- This piece is pulled by four fingers toward the palm, against rubber bands, in a hand exerciser.
- Datum: x = 0 at its end away from the palm; y from the centre line, positive toward the index finger.
- Runs on two ABS rails, 10 mm round with flats 9 mm apart, at y = ±66.5 and clear for 135.5 mm. Travel 61.5 mm. It is threaded on over feet that stick outward 9.7 mm from each rail's axis and are 9 mm thick.
- Closed, it lands on flat pads at x = 74, solid from |y| = 60 to 63.
- Palm grip when closed: 32 mm round and soft, axis through x = 79.5, y = -4.5, slanted 8° with the index end nearer. It may be dented 3 mm.
- Stops bear on its ends with 95 N each. Their tails reach 2 mm in, within 5 mm of the rail's axis; their tabs overhang 5.7 mm outward of it.
- Up to eight bands turn round it, spread over y = ±57: 270 N in all.
- Hand 95 mm wide; a lone finger may pull 40 mm off centre without jamming it.
- 50,000 a year.

Jamming comes first. With friction of 0.35, a guide of length L locks at an offset of L/0.7, so 71 mm shoes lock only at 101 mm. A 3 mm nub on each shoe completes the 74 mm and lands on the pad.

The shoes are channels of 5.3 mm radius that open outward. They pass over the feet, yet the two rails trap the piece between them. The stops' tails fit inside the channels, whose mouths are chamfered at the band end.

The finger bar has a round nose 15 mm thick for the fingers and follows the slant of the grip. It is hollow toward the palm, with 3.5 mm walls; 270 N at mid-span gives about 22 MPa. The band bar is a slotted web with a 15 mm flange, rounded where the rubber turns, and a rib behind it. Radii of 2.5 and 5.5 mm ease the corners at the shoes.

It is moulded in ABS, parted in its middle plane, with side cores for both shoes and the hollow bar.

CAD program (CadQuery, mm):

```python
"""Slider."""

from math import degrees, radians, sqrt, tan
import cadquery as cq

DRAFT = 1
SLOPE = tan(radians(DRAFT))
WALL = 2.5
REACH = 30  # how far drafted cuts run on
THICK = 15  # flange, shoes and finger bar
EDGE_R = 0.6  # edges that bands and fingers touch
RAIL_Y = 66.5
RAIL_D = 10
PEGS = 9
CHANNEL_Y = 60
SHOE_L, SHOE_Y, SHOE_TOP, PLAY, MOUTH = 71, 65, 71.5, 0.3, 0.3
STOP_L, STOP_W, STOP_ROOT = 3, 5, 58.5  # a nub on the palm end of each shoe, the closing stop
FINGER_PATH = [(59, SHOE_Y), (49, 47), (50, 31), (62, -38), (60, -SHOE_Y)]  # centre of the round nose
FINGER_PATH_R, FINGER_FLAT, FINGER_EDGE_R = [22, 80, 100], 10, 1.2
FINGER_WALL, HOLLOW_END_R = 3.5, THICK / 2 + 0.1
WEB_L, WEB_T, FLANGE_T, FLANGE_R = 9, 4.5, 3.5, 2
SPINE_H, SPINE_T, SPINE_Y = 2.5, 3, 44  # a rib behind the flange
SLOT_X, SLOT_L, SLOT_W, SLOT_PITCH = 5.2, 4.4, 2.6, 12.9
CORNER_R, ROOT_R = 2.5, 5.5  # finger bar and band bar meet the shoes on full radii
CORE_X, CORE_D, CORE_L = WEB_L + FLANGE_T / 2, 3, 10  # a hole in each shoe's floor cores out the band bar's root


def rounded_line(work, points, radii):
    """Draw on from the first point, where the workplane stands, with a radius at each inner point."""
    for before, point, after, radius in zip(points, points[1:], points[2:], radii):
        tip = cq.Vector(point)
        to_before = (cq.Vector(before) - tip).normalized()
        to_after = (cq.Vector(after) - tip).normalized()
        run = radius / tan(to_before.getAngle(to_after) / 2)
        start, end = tip + to_before * run, tip + to_after * run
        work = work.lineTo(start.x, start.y).tangentArcPoint((end.x, end.y), relative=False)
    return work.lineTo(*points[-1])


def finger_body(inset=0, flat=FINGER_FLAT):
    """The finger bar's round-nosed body, or with an inset the drafted room inside it."""
    nose = THICK / 2 - inset
    mouth = nose + (THICK * SLOPE if inset else 0)

    def section(start, along):
        plane = cq.Plane(origin=start.toTuple(), xDir=(-along.y, along.x, 0), normal=along.toTuple())
        return rounded_line(
            cq.Workplane(plane).moveTo(0, nose).threePointArc((-nose, 0), (0, -nose)),
            [(0, -nose), (flat, -mouth), (flat, mouth), (0, nose)],
            [FINGER_EDGE_R, FINGER_EDGE_R],
        ).close()

    # Straight runs are extruded, and the bends between them revolved
    points = [cq.Vector(x, y, 0) for x, y in FINGER_PATH]
    start, pieces = points[0], []
    for tip, after, radius in zip(points[1:], points[2:], FINGER_PATH_R):
        along, onward = (tip - start).normalized(), (after - tip).normalized()
        turn = along.getAngle(onward)
        side = 1 if along.cross(onward).z > 0 else -1
        run = radius * tan(turn / 2)
        bend = tip - along * run
        pieces.append(section(start, along).extrude((bend - start).Length))
        pieces.append(
            section(bend, along).revolve(degrees(turn), (side * radius, 0, 0), (side * radius, side, 0))
        )
        start = tip + onward * run
    last = points[-1] - start
    pieces.append(section(start, last.normalized()).extrude(last.Length))

    body = pieces[0]
    for piece in pieces[1:]:
        body = body.union(piece)
    return body


def channel_section(bore):
    """A round floor, open outward with draft."""
    return (
        cq.Workplane("YZ")
        .moveTo(RAIL_Y, bore)
        .threePointArc((RAIL_Y - bore, 0), (RAIL_Y, -bore))
        .lineTo(RAIL_Y + REACH, -bore - REACH * SLOPE)
        .lineTo(RAIL_Y + REACH, bore + REACH * SLOPE)
        .close()
    )


def shoe_channels():
    """The rails' room in the shoes, open outward, with a chamfered mouth at the band end and a core hole in the floor."""
    bore = RAIL_D / 2 + PLAY
    core = cq.Workplane("XZ", origin=(CORE_X, SHOE_Y, 0)).circle(CORE_D / 2).extrude(CORE_L, taper=DRAFT)
    return (
        channel_section(bore)
        .extrude(SHOE_L + STOP_L)
        .union(channel_section(bore + MOUTH).extrude(2 * MOUTH, taper=45))
        .union(core)
        .mirror("XZ", union=True)
    )


finger, inside, channels = finger_body(), finger_body(FINGER_WALL, FINGER_FLAT + WALL), shoe_channels()
back, corner = WEB_L + FLANGE_T, SHOE_Y - THICK / 2

shoe = cq.Workplane("YZ").moveTo(SHOE_Y, THICK / 2).threePointArc((corner, 0), (SHOE_Y, -THICK / 2))
shoe = rounded_line(
    shoe,
    [(SHOE_Y, -THICK / 2), (SHOE_TOP, -THICK / 2), (SHOE_TOP, THICK / 2), (SHOE_Y, THICK / 2)],
    [EDGE_R, EDGE_R],
).close().extrude(SHOE_L)
stop = (
    cq.Workplane("XY", origin=(SHOE_L, 0, -STOP_W / 2))
    .polyline([(0, STOP_ROOT), (STOP_L, CHANNEL_Y), (STOP_L, SHOE_Y), (0, SHOE_Y)])
    .close()
    .extrude(STOP_W)
)
shoe = shoe.union(stop)
other_shoe = shoe.rotate((0, 0, 0), (1, 0, 0), 180)


def nose_meets_shoe(edge):
    """The curves where the finger bar's round nose runs into the shoes."""
    c = edge.Center()
    return (
        SHOE_L / 2 < c.x < FINGER_PATH[0][0]
        and corner < abs(c.y) < SHOE_Y
        and abs(c.z) < THICK / 2 - EDGE_R
    )


# Finger bar: its nose blends into the shoes, and it is hollow toward the palm
slider = finger.union(shoe).union(other_shoe).edges().filter(nose_meets_shoe).fillet(CORNER_R)
# The hollow's ends follow the shoes, with draft
for y in (SHOE_Y, -SHOE_Y):
    inside = inside.cut(
        cq.Workplane(
            obj=cq.Solid.makeCone(
                HOLLOW_END_R + SHOE_L * SLOPE / 2, HOLLOW_END_R, SHOE_L, cq.Vector(WALL, y, 0), cq.Vector(1, 0, 0)
            )
        )
    )
slider = slider.cut(inside)

# Band bar: a slotted web and the round-backed flange that the bands turn round
lean = THICK / 2 * SLOPE
band_bar = rounded_line(
    cq.Workplane("XZ", origin=(0, SHOE_Y, 0)).moveTo(0, 0).lineTo(back + lean, 0),
    [(back + lean, 0), (back, THICK / 2), (WEB_L + lean, THICK / 2), (WEB_L, WEB_T / 2), (0, WEB_T / 2), (0, 0)],
    [FLANGE_R, EDGE_R, EDGE_R, EDGE_R],
).close().extrude(2 * SHOE_Y)
slots = (
    cq.Workplane("XY", origin=(SLOT_X, 0, 0))
    .rarray(1, SLOT_PITCH, 1, PEGS)
    .slot2D(SLOT_L, SLOT_W)
    .extrude(WEB_T, taper=-DRAFT)
)
band_bar = band_bar.cut(slots).mirror("XY", union=True)

# The spine runs out toward the shoes, and the flange's back sweeps into them
spine = (
    cq.Workplane("XY", origin=(0, 0, -SPINE_T / 2))
    .polyline(
        [
            (back - EDGE_R, -corner),
            (back, -corner),
            (back + SPINE_H, -SPINE_Y),
            (back + SPINE_H, SPINE_Y),
            (back, corner),
            (back - EDGE_R, corner),
        ]
    )
    .close()
    .extrude(SPINE_T)
    .edges("(not |Z) and (<Z or >Z)")
    .filter(lambda e: e.Center().x > back)
    .fillet(EDGE_R)
)
bulge = ROOT_R * (1 - sqrt(0.5))
roots = (
    cq.Workplane("XY")
    .moveTo(back - EDGE_R, corner - ROOT_R)
    .lineTo(back, corner - ROOT_R)
    .threePointArc((back + bulge, corner - bulge), (back + ROOT_R, corner))
    .lineTo(back + ROOT_R, corner + EDGE_R)
    .lineTo(back - EDGE_R, corner + EDGE_R)
    .close()
    .revolve(360, (0, SHOE_Y, 0), (1, SHOE_Y, 0))
    .intersect(cq.Workplane("XY").box(2 * SHOE_L, 2 * SHOE_Y, THICK - 2 * FLANGE_R))
    .mirror("XZ", union=True)
)
result = slider.union(band_bar).union(spine).union(roots).cut(channels)
```
